Background: the lower member of a field vehicle's welded side frame also carries the traction battery.

Requirements, with positions from the rail's middle and positive to the rear:
- It fits between the flat faces of two 50 mm square posts, 900 mm apart, and is welded to them all round.
- A 5.9 kg battery hangs beneath it on M8 bolts at 10, 160 and 310 mm.
- An equipment panel stands on top, held by the same bolts and one more at -380 mm. All lie on the centreline and are tightened to 10 N m.
- A rut strike on a wheel sends 2.9 kN along the rail, and bends the post with 750 N m where the rail joins it.
- Water must not stay inside it.
- Two are needed a year.

The rail ends against flat post faces, so a square tube cut square to 900 mm is enough. I choose 50 x 3 mm in 6061-T6: 2.9 kN on the 480 mm² left at a bolt hole is 6 MPa, and the battery adds only 58 N. The welded ends work harder, for there the rail shares the post's bending. Even if it took all 750 N m, its section modulus of 8340 mm³ would make that 90 MPa, or 95 with the 2.9 kN, against a yield of about 105 MPa beside a weld.

The four bolt positions are drilled 14 mm through both walls, for welded-in sleeves that keep the M8 bolts from crushing the tube. Their welds soften it too, and the panel bolt's hole lies only 70 mm from the front end. With 14 mm gone from the top and bottom walls, 6480 mm³ is left there: all 750 N m would make 116 MPa, or 122 with the 2.9 kN, which is too much. But the rail cannot take it all. The strike is 1000 N at the axle, 1.145 m below the top rail, so it racks the side frame with 1145 N m at most, and the four ends of its two rails, which are the same tube, share that: about 290 N m each. Even if this end took twice its share, 580 N m, the hole would see 89 MPa, or 95 with the 2.9 kN, still under 105.

Once both ends and the sleeves are welded, the tube is a closed chamber. Hot gas would blow through the last bit of weld, and later any water would stay. One 4 mm hole in the underside, at -100 mm, vents it during welding and drains it afterwards. It goes through the lower wall only.

CAD program (CadQuery, mm):

```python
"""Left low rail."""

import cadquery as cq

TUBE = 50
TUBE_WALL = 3
TUBE_CORNER = 1
FRAME_L = 1000
LOW_RAIL_L = FRAME_L - 2 * TUBE
CRUSH_D = {8: 14, 10: 18}
BATTERY_BOLTS, PANEL_BOLT = (10, 160, 310), -380
LOW_RAIL_VENT_Y, LOW_RAIL_VENT_D = -100, 4  # under each low side rail: it vents the tube while it is welded, and then drains it
LOW_RAIL_HOLES = [(0, y) for y in (PANEL_BOLT, *BATTERY_BOLTS)]


def square_tube(size, wall, length):
    bore = cq.Workplane("XY").box(size - 2 * wall, length, size - 2 * wall)
    return cq.Workplane("XY").box(size, length, size).edges("|Y").fillet(TUBE_CORNER).cut(bore)


rail = (
    square_tube(TUBE, TUBE_WALL, LOW_RAIL_L)
    .copyWorkplane(cq.Workplane("XY", origin=(0, 0, TUBE / 2)))
    .pushPoints(LOW_RAIL_HOLES)
    .hole(CRUSH_D[8])
    .copyWorkplane(cq.Workplane("XY", origin=(0, LOW_RAIL_VENT_Y, -TUBE / 2)))
    .circle(LOW_RAIL_VENT_D / 2)
    .cutBlind(TUBE_WALL)
)

result = rail
```
